A lift hangs on four steel ball screws that are held axially at the top. Their lower ends need only be kept in line. Design the support for one lower end.
- Base: a plate with four M5 threads at ±16.5 in both directions about the screw's axis.
- Bearing: 6002 (15 × 32 × 9), pressed on the screw. Its upper face lies 38 above the plate; the screw's end reaches down to 25.
- The screw is 1,374 long between its bearings, in an aluminium tower. Over 30 K the two lengths differ by about 0.5 mm, and lengths also vary from build to build. The bearing must never take thrust.
- Side load: about 50 N at 600 rpm.
- Room: 30 to each side of the axis.
- 80 a year, indoors, dusty.

The support has to lift a bearing 38 mm off the plate and let it slide. A plain block does both: 6061 bar, 44 × 44, sawn, faced to 38 and bored on the mill.

The seat is 32 in diameter and 12 deep from the top. It must be bored to G7, 32.009 to 32.034, so that even a bearing at its full 32.000 slides; a tighter bore would grip the ring and load it with thrust. The 9 mm bearing sits flush with the top face, which leaves 3 mm free below it, six times the thermal difference. A 0.5 mm lead-in helps the bearing in when the long screw is lowered from above.

Below the seat a 28 mm bore runs through. It leaves a 2 mm ledge and clears the screw's end.

Four 5.5 mm holes run the full height for long M5 screws. They leave 4.6 mm of wall to the seat, ample for 50 N.

The part in CadQuery (millimetres):

```python
"""Lower housing."""

import cadquery as cq

CLEAR = {3: 3.4, 4: 4.5, 5: 5.5, 6: 6.6, 8: 9, 10: 11}
LEAD_IN = 0.5
HOUSING = 44
LOWER_HOUSING_H = 38
HOUSING_HOLE = 16.5
LOWER_BEARING = (15, 32, 9)

result = (
    cq.Workplane("XY")
    .box(HOUSING, HOUSING, LOWER_HOUSING_H, centered=(True, True, False))
    .faces(">Z")
    .workplane(origin=(0, 0, LOWER_HOUSING_H))
    .cboreHole(28, LOWER_BEARING[1], LOWER_BEARING[2] + 3)  # 6002, free to slide by 3
    .faces(">Z")
    .edges("%CIRCLE")
    .chamfer(LEAD_IN)
    .faces(">Z")
    .workplane(origin=(0, 0, LOWER_HOUSING_H))
    .rarray(2 * HOUSING_HOLE, 2 * HOUSING_HOLE, 2, 2)
    .hole(CLEAR[5])
)
```
